The output of a robot joint ends in this flange, and the next link is clamped to it. Heights are from the joint's seam, plus being into the joint.

1. Bearing: inner ring of 50 mm bore, its front at +4, with a shim before it, 0.2 mm thick for a ring of full width. Rings come up to 0.12 mm narrow, so the shim is picked from 0.14 to 0.38 mm, in steps of 0.02, to keep a gap of 0.03 mm between flange and hub until the screws are drawn. Flange and hub clamp it between them.
2. Hub: its face lies at +7 within the ring, with eight M6 threads on Ø40. Screws of class 12.9 are drawn to 16 kN. A Ø22 collar stands 1 mm out of its centre.
3. Link: a Ø70 bore and a Ø92 lip, with its face at −5.3. Two Ø5 dowels at radius 39.5, at 0° and 120°, stand 3 mm out.
4. Clamp: Ø88.6 bore, with a 20° flank that bears on this part 2.2 mm behind the face at Ø92.
5. A shaft seal of 60 × 72 × 3.5 runs on it from +0.2. The seal's housing stands still, with its front at −0.5, and this part must turn clear of it.
6. Screw heads of Ø7 on Ø100 must pass outside it.
7. A 5.7 mm lead passes through the middle, in a grommet that is pressed into a 16 mm bore from the link's side.
8. Torque: 217 N m peak. 1,200 a year.

Under each M6 head, 16 kN bears on about 44 mm², or 360 MPa. That is too much for 6061, so the flange is turned from 7075-T6. The seal's track, the Ø60 land, needs hard anodising to last.

The rim is Ø92. The screw heads outside begin at radius 46.5, so they pass it by 0.5 mm and the flange can stay on while the joint is fitted. Behind the rim the lip slopes at 20° down to Ø88 for the clamp.

The spigot is 4.7 mm long and the dowels only 3, so the link is centred before it is turned to find them. One dowel gets a radial slot 5.05 mm wide, which sets the angle. The other gets a loose Ø5.3 hole.

A short pilot enters the bearing and stops 0.03 mm before the hub, so that the screws clamp the ring first. The bore is 16 mm, with a recess behind it for the hub's collar.

CAD program (build123d, mm):

```python
"""Large output flange."""

import math
from collections import namedtuple
from build123d import *

Thread = namedtuple("Thread", "pitch head key clear counterbore")
METRIC = {2: Thread(0.4, 3.8, 1.5, 2.2, 4.2), 2.5: Thread(0.45, 4.5, 2, 2.7, 5), 3: Thread(0.5, 5.5, 2.5, 3.2, 5.8),
          4: Thread(0.7, 7, 3, 4.3, 7.3), 5: Thread(0.8, 8.5, 4, 5.3, 9), 6: Thread(1, 10, 5, 6.6, 11),
          8: Thread(1.25, 13, 6, 9, 14), 10: Thread(1.5, 16, 8, 11, 17)}
Bolts = namedtuple("Bolts", "count m length circle start", defaults=(0, 0))
LEAD = 0.4  # lead-in on bores, spigots and shaft ends
SLIP = 0.03
WIDE_SLIP = 0.12
GAP = 1  # between the end face of a drive's housing and its output flange
CLAMP_FLANK = 20
DOWEL_ANGLES, DOWEL_PLAY, DOWEL_ROOM = (0, 120), 0.05, 0.3  # the first dowel clocks the link by a radial slot with this play; elsewhere the flange leaves both this room
NIP = 0.03
SHIM = 0.2
WASHER_ROOM = 1
RELIEF, TUBE_COLLAR = 0.5, 1
ROTOR_OVERHANG = 0.8
SHIELD_LIP = 1
CODE_LIP = 0.6
NONIUS_GAP = 0.4
CODE_SHIM = 0.4
STANDOFF = 5
READER_T = 1
READER_GAP = 0.5
Ring = namedtuple("Ring", "bore od width")
Lip = namedtuple("Lip", "d height t")
Pin = namedtuple("Pin", "d length radius angle", defaults=(0, 0))
Phase = namedtuple("Phase", "angle r low y high")  # a motor wire: its angle in the notch, r and z of its first bend, y and z of its second
Socket = namedtuple("Socket", "ways pitch x y angle under", defaults=(False,))


def polar(radius, angle):
    return radius * math.cos(math.radians(angle)), radius * math.sin(math.radians(angle))


def board_sockets(bus_ways, bus_x, bus_y, motor_ways, motor_x, side, angle):
    """The bus sockets face each other under the cap's opening; the drive's own leads plug in below the board, each into another housing."""
    return dict(link=Socket(bus_ways, 2, bus_x, -bus_y, 90), tube=Socket(bus_ways, 2, bus_x, bus_y, -90), motor=Socket(motor_ways, 2, motor_x, 0, 0, True),
                brake=Socket(2, 1.5, *polar(side, angle), angle, True), thermistor=Socket(3, 1.5, *polar(side, -angle), -angle, True))


class Drive:
    """The sizes of one joint size, and the heights at which they stack up."""

    def __init__(self, **sizes):
        vars(self).update(sizes)
        self.flange_face = -GAP - self.flange_t
        self.joint_z = (self.flange_face - GAP) / 2 + 0.2
        self.root = self.lip.d / 2 - self.lip.height
        self.bearing_top = self.bearing_z + self.bearing.width
        self.hub_z = self.bearing_z + self.flange_pilot
        self.mounting_z = self.mounting.m + 0.5
        self.parting_z = self.bearing_top - self.gear_spigot[1]
        self.cup_z = self.bearing_top + self.hub_shoulder
        self.spline_top = self.cup_z + self.cup_l
        self.spline_z = self.spline_top - self.spline_w
        self.shaft_z = self.spline_top - self.wave_pilot - 0.3
        self.washer_z = self.spline_top + self.front_lip
        self.front_z = self.washer_z + WASHER_ROOM
        self.front_top = self.front_z + self.front.width
        self.wall_top = self.spline_top + self.case_wall
        self.stack_z = self.wall_top + 1 + self.winding
        self.rotor_z, self.rotor_top = self.stack_z - ROTOR_OVERHANG, self.stack_z + self.stack + ROTOR_OVERHANG
        self.winding_top = self.stack_z + self.stack + self.winding
        self.shield_z = self.winding_top + 1
        self.boss_z = self.rotor_top + RELIEF
        self.rear_z = self.boss_z + SHIELD_LIP
        self.rear_top = self.rear_z + self.rear.width
        self.retainer_z = self.rear_top + SHIM
        self.brake_z = self.retainer_z + self.retainer_t
        self.shield_t = self.brake_z - self.shield_z
        self.brake_top = self.brake_z + self.brake_l
        self.board_z = self.brake_top + STANDOFF
        self.code_top, self.nonius_top = self.board_z - READER_T - READER_GAP, self.board_z - READER_T - NONIUS_GAP
        self.tube_top = self.nonius_top - CODE_LIP - CODE_SHIM
        self.code_z, self.shaft_top = self.brake_top - 5, self.brake_top - 1
        self.case_top = self.brake_z + 1 if self.shield_radial else self.shield_z + 1.5


LARGE = Drive(  # J1 to J3
    name="Large", joints=(0, 1, 2), skin_d=114, wall=4.5, mouth_d=108, mouth_depth=22, throat_d=92, collar=14,
    lip=Lip(92, 2, 2.2), flange_t=9, flange_pilot=3, opening_d=70, coupling=Bolts(2, 4, 16, 102), coupling_seat=7, dowel=Pin(5, 10, 39.5), dowel_seat=7,
    mounting=Bolts(12, 4, 25, 100, 15), closing=Bolts(4, 3, 16, 100), mounting_pin=Pin(3, 8, 50, 30), output=Bolts(8, 6, 20, 40, 22.5), output_sunk=6.5,
    bearing=Ring(50, 80, 13), bearing_z=4, rollers=(64.3, 4.9), seal=Ring(60, 72, 3.5), hub_shoulder=3.2,
    gear=25, ratio=120, cup_d=63, cup_l=31.8, cup_wall=0.8, boss=Ring(20, 40, 5.3), clamp_t=2, cup_bolts=Bolts(8, 6, 16, 30),
    spline_d=85, spline_w=10, spline_bolts=Bolts(16, 4, 35, 75), spline_pin=Pin(4, 20), pin_seat=3.5, spline_grip=5.5, wave_pilot=2, wave_bolts=Bolts(6, 3, 12, 33.5),
    gear_case_d=91, gear_spigot=(87, 4), case_d=91, case_spigot=4, case_wall=6, cord=1.5,
    stator_d=85, stack=15, winding=5.5, stator_bore=63, stator_rim=2.2, rotor_bore=51, wire=2, torque=1.6, amps=9.2,
    phases=(Phase(-3, 41, 96, -8, 97), Phase(0, 42, 94, -8, 95), Phase(3, 40, 96, 0, 100)),
    bearings=(6808, 6806), front=Ring(40, 52, 7), front_lip=2, washer=(0.4, 6, 55), rear=Ring(30, 42, 7), shaft_bore=20.5, brake_seat=(28, 25), code_seat=24,
    shield_d=86, shield_boss=62, shield_radial=True, shield_bolts=Bolts(4, 2.5, 8, 91, 45), notch=9, retainer_d=60, retainer_t=2, retainer_bolts=Bolts(3, 2.5, 8, 49),
    brake_d=60, brake_l=13, brake_disc=3, holding=1.8, coil=7, brake_bolts=Bolts(3, 3, 20, 54, 60), standoffs=(34, -34, 108, -108), stud=6, board_screw=5,
    tube=Ring(16, 19, 0), tube_thread=18, tube_press=0.03, tube_seal=Ring(19, 27, 4), codes=(17, 21.5),
    board=[(-23, 13), (-10.5, 28.5), (-5, 30), (24.5, 30), (42.5, 15)], reader=("iC-MU150", 32, 19), reader_r=13.5, sockets=board_sockets(10, 8, 20.5, 10, 36, 38, 40), bridge=True,
    loop=22, band="#e3e4e3 rubber", cap_screw=(3, 8), boss_d=9.4, lug=6, rated=134, peak=217, speed=120,
    grams=dict(rollers=(157, 113), gear=(210, 84, 126), motor=(189, 180, 120), front=(17, 15), rear=(13, 11), brake=(190, 18), codes=(12, 10), seal=6, tube_seal=3, standoff=1.2, washer=0.9))
OVER = Rot(180, 0, 0)


def angles(bolts):
    return [bolts.start + k * 360 / bolts.count for k in range(bolts.count)]


def behind(bolts, z):
    """A bolt circle on a face that looks toward +z."""
    return [Pos(*polar(bolts.circle / 2, a), z) for a in angles(bolts)]


def before(bolts, z):
    """A bolt circle on a face that looks toward -z."""
    return [place * OVER for place in behind(bolts, z)]


Holes = namedtuple("Holes", "places d depth through m pitch thread counterbore sunk cone reamed", defaults=(False, 0, 0, 0, 0, 0, 0, False))


def cleared(places, m, depth, sunk=0, countersunk=False):
    return Holes(places, METRIC[m].clear, depth, True, counterbore=METRIC[m].counterbore if sunk else 0, sunk=sunk, cone=round(2.24 * m, 2) * countersunk)


def drill(*sets):
    """Cuts sets of holes into the part that is being built."""
    for h in sets:
        floor = h.depth + 0.8 * h.through
        steps = [(h.d / 2, floor)]
        if h.m:
            steps = [(h.m / 2, floor)] if h.through else [(h.m / 2, h.thread), (h.d / 2, h.thread), *steps]
        if h.counterbore:
            steps = [(h.counterbore / 2, h.sunk), (steps[0][0], h.sunk), *steps]
        if h.cone:
            steps = [(h.cone / 2, 0), (h.d / 2, (h.cone - h.d) / 2), *steps]
        tool = lathed([(0, 0.3), (steps[0][0], 0.3), *[(r, -z) for r, z in steps], (0, -floor)])
        with Locations(*h.places):
            add(tool, mode=Mode.SUBTRACT)


def broken(outline):
    """An outline of corners (r, z) or (r, z, chamfer), with its chamfers cut."""
    points = []
    for last, corner, following in zip([outline[-1], *outline], outline, [*outline[1:], outline[0]]):
        here = Vector(*corner[:2])
        ends = [here + (Vector(*p[:2]) - here).normalized() * corner[2] for p in (last, following)] if len(corner) > 2 else [here]
        points += [(round(p.X, 4), round(p.Y, 4)) for p in ends]
    return [p for p, q in zip(points, [*points[1:], points[0]]) if p != q]


def half_section(outline):
    return Face(Wire.make_polygon([(r, 0, z) for r, z in broken(outline)]))


def lathed(outline):
    return Solid.revolve(half_section(outline), 360, Axis.Z)


def pin_place(pin, z):
    return Pos(*polar(pin.radius, pin.angle), z)


def dowel_places(s, z):
    return [pin_place(s.dowel._replace(angle=a), z) for a in DOWEL_ANGLES]


def flank(s, radius):
    """The z of the cone that the flange's lip and the clamp bear on."""
    return round(s.joint_z + s.lip.t + (s.lip.d / 2 - radius) * math.tan(math.radians(CLAMP_FLANK)), 3)


def slip(d):
    """The radius of a pilot for a bore of this diameter."""
    return (d - (WIDE_SLIP if d > 95 else SLIP)) / 2


def flange_outline(s):
    """Its lip lies within the heads of the mounting screws, so that it stays on when the drive is fitted."""
    spigot, rim, pilot, pocket, floor = slip(s.opening_d), s.lip.d / 2, slip(s.bearing.bore), s.boss.bore / 2 + TUBE_COLLAR + RELIEF, s.hub_z - TUBE_COLLAR - RELIEF
    return [(s.tube.bore / 2, s.flange_face, LEAD), (spigot, s.flange_face, LEAD), (spigot, s.joint_z), (rim, s.joint_z), (rim, flank(s, rim)), (s.root, flank(s, s.root)), (s.root, -GAP),
            (s.seal.bore / 2, -GAP), (s.seal.bore / 2, s.bearing_z - SHIM, LEAD), (pilot, s.bearing_z - SHIM), (pilot, s.hub_z - NIP, LEAD), (pocket, s.hub_z - NIP), (pocket, floor), (s.tube.bore / 2, floor)]


def dowel_slot(s):
    """Length, width and depth of the blind slot for the first dowel."""
    return s.dowel.d + 2 * DOWEL_ROOM, s.dowel.d + DOWEL_PLAY, s.dowel.length - s.dowel_seat + DOWEL_ROOM


def flange_holes(s):
    return dict(output=cleared(before(s.output, s.flange_face), s.output.m, s.hub_z - s.flange_face, sunk=s.output_sunk),
                dowel=Holes([dowel_places(s, s.joint_z)[1] * OVER], s.dowel.d + DOWEL_ROOM, dowel_slot(s)[2]))


s = LARGE

length, width, depth = dowel_slot(s)
with BuildPart() as flange:
    revolve(half_section(flange_outline(s)), Axis.Z)
    with BuildSketch(Plane.XY.offset(s.joint_z)):
        with PolarLocations(s.dowel.radius, 1, DOWEL_ANGLES[0]):
            SlotOverall(length, width)
    extrude(amount=depth, mode=Mode.SUBTRACT)
    drill(*flange_holes(s).values())

result = flange.part
```
